An up/down key for an audio unit, found by feel on a dark stage: its upper half works one switch, its lower half another. Millimetres from the front face of the frame plate, at the key's middle.
- It turns on a fixed steel pin, 2 in diameter, running across at 7 forward. A block 12.2 wide x 5 high carries the pin in the middle and reaches 9.5 forward.
- The switch plungers, 3.5 across, are at heights ±7.5. They end 2.1 forward and move 0.25. Neither may be pressed at rest.
- Foam, 3 thick, with a hole 12.4 x 26.2, centres the key by a squeeze of 0.7.
- The panel's face is 9.5 forward, its opening 30 high; neighbours follow at a pitch of 16.
- Slanting pushes must work the intended switch. A 50 N shove may occur. 8,000 a year.

What matters is where the pin sits relative to the face. The cap is 9 mm high with its rim 2.3 mm forward of the plate, so its face lies 4.3 mm in front of the pin. With the switches 7.5 mm from the middle, a push above one may slant by atan(7.5/4.3), 60 degrees, before it turns the key the wrong way.

The key is a hollow ABS cap, 15 x 28.4 mm, with a 1.5 mm roof. That leaves 0.8 mm to the panel's opening above and below, and room inside for the pin's block. Holes of 2.2 mm in both side walls turn freely on the pin.

Two cross-shaped posts run from the roof to the switches and end 0.2 mm short of them. The key rocks by under 3 degrees to close one.

Two side pins in the mould form the holes. The parting line lies 2.5 mm from the rim, where the gate is hidden behind the panel and clear of the foam.

The model, in CadQuery:

```python
"""Tall key. It rocks on the axle, and the cushion centres it.

z = 0 is the key's rim, 2.3 in front of the frame plate, and z points forward.
Names that end in _Y count back from the panel's face.
"""

import cadquery as cq

WEB_Y = 24
WINDOW_H = 30
KEY_X = 16
KEY_Z = 15
KEY_GAP = 1
KEY_H = 9
KEY_Y = 7.2
KEY_SKIRT = 1.2
WALL, COVE, DRAFT, FINE_DRAFT, PLAY = 1.5, 0.4, 1, 0.5, 0.2  # the play is on the axle hole's diameter
POST = (3.4, 1.2)
TALL_FLOAT = 0.2
AXLE_D = 2
AXLE_Y = 2.5
KEY_PARTING = 2.5  # a key is widest this far from its rim, where its gate clears the cushion and the panel hides it
TACT_H = 7
PCB = 1.6
LONG_SPACER = 8
KEYBOARD_Y = WEB_Y - LONG_SPACER - PCB  # face that carries the switches


def cove(moulding, z):
    """Rounds the inside corners that lie at one height."""
    return moulding.edges().filter(lambda e: abs(e.Center().z - z) < 0.01).fillet(COVE)


def drafted(size, height, draft, r):
    """A block that narrows upward, with its four corners rounded."""
    return cq.Workplane("XY").rect(*size).extrude(height, taper=draft).edges("not #Z").fillet(r)


def cap(size, height, skirt, parting):
    """A hollow key top, open at z = 0."""
    upper = drafted(size, height - parting, DRAFT, 1.2).translate((0, 0, parting))
    lower = (
        drafted(size, parting, DRAFT, 1.2)
        .rotate((0, 0, 0), (1, 0, 0), 180)
        .translate((0, 0, parting))
    )
    hollow = drafted([s - 2 * skirt for s in size], height - WALL, DRAFT, 0.7)
    return upper.union(lower).faces(">Z").edges().fillet(0.6).cut(hollow)


def posts(places, tip):
    """Cross-shaped posts from a key's roof to its switches."""
    length = KEY_H - WALL - tip
    along = cq.Workplane("XY").pushPoints(places).rect(*POST).extrude(length, taper=FINE_DRAFT)
    across = cq.Workplane("XY").pushPoints(places).rect(*POST[::-1]).extrude(length, taper=FINE_DRAFT)
    return along.union(across).rotate((0, 0, 0), (1, 0, 0), 180).translate((0, 0, KEY_H - WALL))


SEAT = KEY_Y - KEYBOARD_Y + TACT_H  # top of a switch's plunger, from the key's rim

key = cap((KEY_X - KEY_GAP, WINDOW_H - 1.6), KEY_H, KEY_SKIRT, KEY_PARTING)
key = key.union(posts([(0, -KEY_Z / 2), (0, KEY_Z / 2)], SEAT + TALL_FLOAT))
key = cove(key, KEY_H - WALL)

axle_hole = (
    cq.Workplane("YZ", origin=(0, 0, KEY_Y - AXLE_Y))
    .circle((AXLE_D + PLAY) / 2)
    .extrude(KEY_X / 2, both=True)
)

result = key.cut(axle_hole)
```
